Each of a quadcopter's four corners, at ±38° and 180 ± 38° to its cross axis, needs the upper part of an arm (80,000 a year) whose underside is shut by a welded cover up to z = 3.5 mm, with tongues 1.8 mm higher that stand inside the arm's walls and in a 33.2 mm ring under the motor; x runs outward from the motor's axis, z up from the arm's underside. It carries a motor with a 32 mm base, four M3 threads 4 mm deep on a 19 mm cross, a shaft clip that needs a 10 mm opening below it, and three 2.3 mm leads with plugs 4.6 mm across, and a leg with two 2.9 mm screws 12 mm either side of the axis, always along the craft's cross axis. The leg's spigot, 30.6 mm across, enters up to z = 1.5, and a lead runs through the arm into the leg, at one corner with a six-pin JST SH plug on it. Its root enters a socket 30.4 mm wide, z = 2 to 11.5, x = −180 to −153.5, on 4 mm dowels at x = −162, y = ±11, between plates at z = 0 and 13.5 that end at x = −94.5; landing lifts the leg with 55 N, and a knock twists the arm with 5.4 N·m.

Twist decides the section. With its cover welded on, the arm is a closed box 30 x 13.5 mm, and 5.4 N·m loads the seam with about 9 N/mm. Bending is milder: beyond the plates, 55 N × 94.5 mm = 5.2 N·m gives about 9 MPa.

I mould it in PA6-GF30 with 2 mm walls, hollow from below, so that one core forms the ribs and bosses. So that this core draws, the wall of the motor's pad inside the hollow widens upward by 1° between z = 8.5 and the roof at 11.5, from 18.6 to 18.65 mm radius. If it leaned inward there, as the pad's outside does, even 0.12 mm would catch the core.

The leg keeps its heading while the arm turns with its corner. Four screw bosses, at ±38° and 180 ± 38°, let one moulding serve all corners; each arm uses two.

The motor sits in a cup 32.6 mm across. The floor is 2.5 mm thick, so M3 x 6 screws reach 3.5 mm into the 4 mm threads.

The leads drop through a slot 11 mm wide beside the motor and run between two ribs 14 mm apart. Their plugs pass one at a time, so a motor can be changed without cutting a lead.

The model, in CadQuery:

```python
"""Arm. Origin on the motor's axis, x outward."""

from math import cos, radians, sin, tan
import cadquery as cq

ROTOR_RADIUS = 240  # centre of the craft to each motor
ARM_ANGLE = 38  # from the cross axis
WALL = 2
RIB = 1.2
DRAFT, PIN_DRAFT = 1, 0.6
PLAY = 0.2
CLEAR = 3.4
PILOT = 2.3
BOSS = 6
ARM_WIDTH, ARM_DEPTH = 30, 13.5
ARM_SEAM, ARM_PARTING = 3.5, 8.5
ARM_BEVEL = (2, 2.6)  # across and down, near the root
ARM_FACET = (3.7, 4.6)  # across and down, further out
FACET_START, FACET_FULL = 163, 178
ARM_BLEND = [(-22, -0.1), (-14, 0.4), (-6, 2.3)]  # into the motor pad: x, and how far each side swells
TENON_START, TENON_END = 60, 86.5
ROOT_SCREW, ROOT_SPREAD = 78, 22
SLEEVE = 4
SLEEVE_HOLE = SLEEVE + PLAY
CHANNEL = 14  # between the ribs that guide the leads
TONGUE_HEIGHT = 1.8
TONGUE_RING = 33.2
LEAD_NOTCH = 9  # from the channel into the leg, passes a six-pin JST SH plug
SLOT_START, SLOT_WIDTH = 211, 11
PAD_FOOT, PAD_WAIST, PAD_HEIGHT, PAD_BORE = 34.4, 37.2, 14.2, 31
MOTOR_SEAT, PAD_FLOOR = 10.5, 2.5
CLIP_RELIEF = 10
LEG_SCREW = 12
SPIGOT = 1.5
DECK_LOW = 11.5
MOTOR_BASE = 32
MOTOR_CROSS = 19
CENTRE = [(0, 0)]


def slope(angle):
    return tan(radians(angle))


def both_sides(half):
    """A closed outline from its half at +x."""
    return [*half, *[(-x, y) for x, y in reversed(half)]]


def peg(points, d, root, tip, draft=DRAFT):
    """A boss or cored pocket at each point: d across at height root, narrowing toward tip."""
    height = abs(tip - root)
    cone = cq.Solid.makeCone(d / 2, d / 2 - height * slope(draft), height, cq.Vector(0, 0, root), cq.Vector(0, 0, tip - root))
    return cq.Workplane("XY").pushPoints(points).eachpoint(lambda loc: cone.moved(loc))


def bore(points, d, start, end):
    """A straight hole at each point."""
    return cq.Workplane("XY", origin=(0, 0, start)).pushPoints(points).circle(d / 2).extrude(end - start)


def drafted(x0, x1, y0, y1, root, tip, draft=DRAFT):
    """A prism with the given outline at height root, narrowing toward tip."""
    more = abs(tip - root) * slope(draft)
    length, width = abs(x1 - x0), abs(y1 - y0)
    return (
        cq.Workplane("XY", origin=((x0 + x1) / 2, (y0 + y1) / 2, root))
        .rect(length, width)
        .workplane(offset=tip - root)
        .rect(length - 2 * more, width - 2 * more)
        .loft(ruled=True)
    )


def along_x(*stations, ruled=True):
    """A body through (x, half section), mirrored about y = 0."""
    wires = [cq.Wire.makePolygon([cq.Vector(x, y, z) for y, z in both_sides(half)], close=True) for x, half in stations]
    return cq.Workplane(obj=cq.Solid.makeLoft(wires, ruled))


LEG_TURNS = (ARM_ANGLE, -ARM_ANGLE, 180 + ARM_ANGLE, 180 - ARM_ANGLE)  # one arm serves all four corners
LEG_BOSSES = [(LEG_SCREW * cos(radians(a)), LEG_SCREW * sin(radians(a))) for a in LEG_TURNS]
MOTOR_HOLES = [(MOTOR_CROSS / 2, 0), (0, MOTOR_CROSS / 2), (-MOTOR_CROSS / 2, 0), (0, -MOTOR_CROSS / 2)]
PLATE_ROOT_HOLES = [(0, side * ROOT_SPREAD / 2) for side in (1, -1)]
TENON_HOLES = [(ROOT_SCREW - ROTOR_RADIUS, y) for _, y in PLATE_ROOT_HOLES]
PAD_SEAM = PAD_FOOT + (PAD_WAIST - PAD_FOOT) * ARM_SEAM / ARM_PARTING
TONGUE_ROOM = ARM_SEAM + TONGUE_HEIGHT + PLAY


def arm_section(low, top):
    half = ARM_WIDTH / 2
    return [(half - (ARM_PARTING - low) * slope(DRAFT), low), (half, ARM_PARTING), (half - (top - ARM_PARTING) * slope(DRAFT), top)]


def blend_section(swell):
    half = ARM_WIDTH / 2 + swell
    return [(half - 0.1 - 0.35 * max(swell, 0), ARM_SEAM + 0.1), (half, ARM_PARTING), (half - ARM_FACET[0], ARM_DEPTH - 0.1)]


def arm_room():
    """The hollow of the arm, open downward.."""
    half, roof = ARM_WIDTH / 2 - WALL, ARM_DEPTH - WALL
    lean = half - 0.2
    start, step = TENON_START - ROTOR_RADIUS + WALL, TENON_END - ROTOR_RADIUS + WALL
    root = [(half, -1), (lean, roof - 1.4), (lean - 1, roof)]
    outer = [(half, -1), (lean, roof - 3.4), (lean - 2.5, roof)]
    top = PAD_WAIST / 2 + (ARM_DEPTH - ARM_PARTING) * slope(DRAFT)  # widens up to the roof, so that the core draws
    pad = (
        cq.Workplane("XZ")
        .polyline([(0, -2), (PAD_FOOT / 2, -2), (PAD_FOOT / 2, 0), (PAD_WAIST / 2, ARM_PARTING), (top, ARM_DEPTH), (0, ARM_DEPTH)])
        .close()
        .revolve(360, (0, 0, 0), (0, 1, 0))
    )
    return (
        along_x((step, root), (FACET_START - ROTOR_RADIUS - 6, root), (FACET_FULL - ROTOR_RADIUS - 6, outer), (-8, outer))
        .union(drafted(start, step + 1, -half, half, -1, DECK_LOW - WALL, draft=1.2))
        .union(drafted(start - 5, start + 2, -CHANNEL / 2 - 0.4, CHANNEL / 2 + 0.4, -1, DECK_LOW - WALL, draft=2.2))
        .cut(pad)
        .union(peg(CENTRE, PAD_BORE, 0, MOTOR_SEAT - PAD_FLOOR))
        .union(cq.Workplane("XY").circle(TONGUE_RING / 2).extrude(TONGUE_ROOM))
        .union(cq.Workplane("XY").center(-PAD_FOOT / 2, 0).rect(6, LEAD_NOTCH).extrude(TONGUE_ROOM))
    )


half = ARM_WIDTH / 2
start, step = TENON_START - ROTOR_RADIUS, TENON_END - ROTOR_RADIUS
arm = along_x((step, arm_section(ARM_SEAM, ARM_DEPTH)), (0, arm_section(ARM_SEAM, ARM_DEPTH)))
# The tenon lies between deck and hull
arm = arm.union(drafted(start, step + 1, -half, half, ARM_PARTING, DECK_LOW))
arm = arm.union(drafted(start, step + 1, -half, half, ARM_PARTING, ARM_SEAM))
# Bevels along the top edges, which widen into facets
for side in (1, -1):
    for (wide, deep), top_start, side_start in ((ARM_BEVEL, step - 3, step - 3), (ARM_FACET, FACET_FULL - ROTOR_RADIUS, FACET_START - ROTOR_RADIUS)):
        corners = [(side * (half - 1.1 * wide), ARM_DEPTH + 0.1 * deep), (side * (half + 0.1 * wide), ARM_DEPTH - 1.1 * deep), (side * (half + 1), ARM_DEPTH + 1)]
        first = cq.Wire.makePolygon([cq.Vector(x, *corner) for x, corner in zip((top_start, side_start, side_start - 2), corners)], close=True)
        last = cq.Wire.makePolygon([cq.Vector(1, *corner) for corner in corners], close=True)
        arm = arm.cut(cq.Workplane(obj=cq.Solid.makeLoft([first, last], True)))
arm = arm.union(along_x(*[(x, blend_section(swell)) for x, swell in ARM_BLEND], ruled=False))
# Motor pad, with the cup for the motor's base
pad = (
    cq.Workplane("XZ")
    .polyline([(0, ARM_SEAM), (PAD_SEAM / 2, ARM_SEAM), (PAD_WAIST / 2, ARM_PARTING), (PAD_WAIST / 2 - 0.28, PAD_HEIGHT), (0, PAD_HEIGHT)])
    .close()
    .revolve(360, (0, 0, 0), (0, 1, 0))
)
arm = arm.union(pad).cut(peg(CENTRE, MOTOR_BASE + 3 * PLAY, PAD_HEIGHT, MOTOR_SEAT)).cut(arm_room())
# Ribs of the lead channel, bosses for the root and leg screws
above_tenon = cq.Workplane("XY", origin=(start, -20, DECK_LOW - 1)).box(step - start + 1, 40, 5, centered=False)
for side in (1, -1):
    y0, y1 = side * CHANNEL / 2, side * (CHANNEL / 2 + RIB)
    arm = arm.union(drafted(start + 1, -15.5, y0, y1, ARM_DEPTH - 1, ARM_SEAM, PIN_DRAFT).cut(above_tenon))
arm = arm.union(peg(TENON_HOLES, SLEEVE_HOLE + 3.2, DECK_LOW - 1, ARM_SEAM))
arm = arm.cut(bore(TENON_HOLES, SLEEVE_HOLE, 0, ARM_DEPTH))
for turn in LEG_TURNS:
    web = drafted(LEG_SCREW, PAD_BORE / 2 + 0.8, -RIB, RIB, MOTOR_SEAT - 1, TONGUE_ROOM)
    arm = arm.union(web.rotate((0, 0, 0), (0, 0, 1), turn))
arm = arm.union(peg(LEG_BOSSES, BOSS - 0.2, MOTOR_SEAT - 1, SPIGOT))
arm = arm.cut(bore(LEG_BOSSES, PILOT, 0, MOTOR_SEAT - PAD_FLOOR + 0.5))
arm = arm.cut(bore(MOTOR_HOLES, CLEAR, 0, PAD_HEIGHT))
arm = arm.cut(bore(CENTRE, CLIP_RELIEF, 0, PAD_HEIGHT))
# The leads, with their plugs on, come in by the slot beside the motor and leave by the tenon
arm = arm.cut(drafted(SLOT_START - ROTOR_RADIUS, -14, -SLOT_WIDTH / 2, SLOT_WIDTH / 2, PAD_HEIGHT + 0.5, MOTOR_SEAT))

result = arm
```
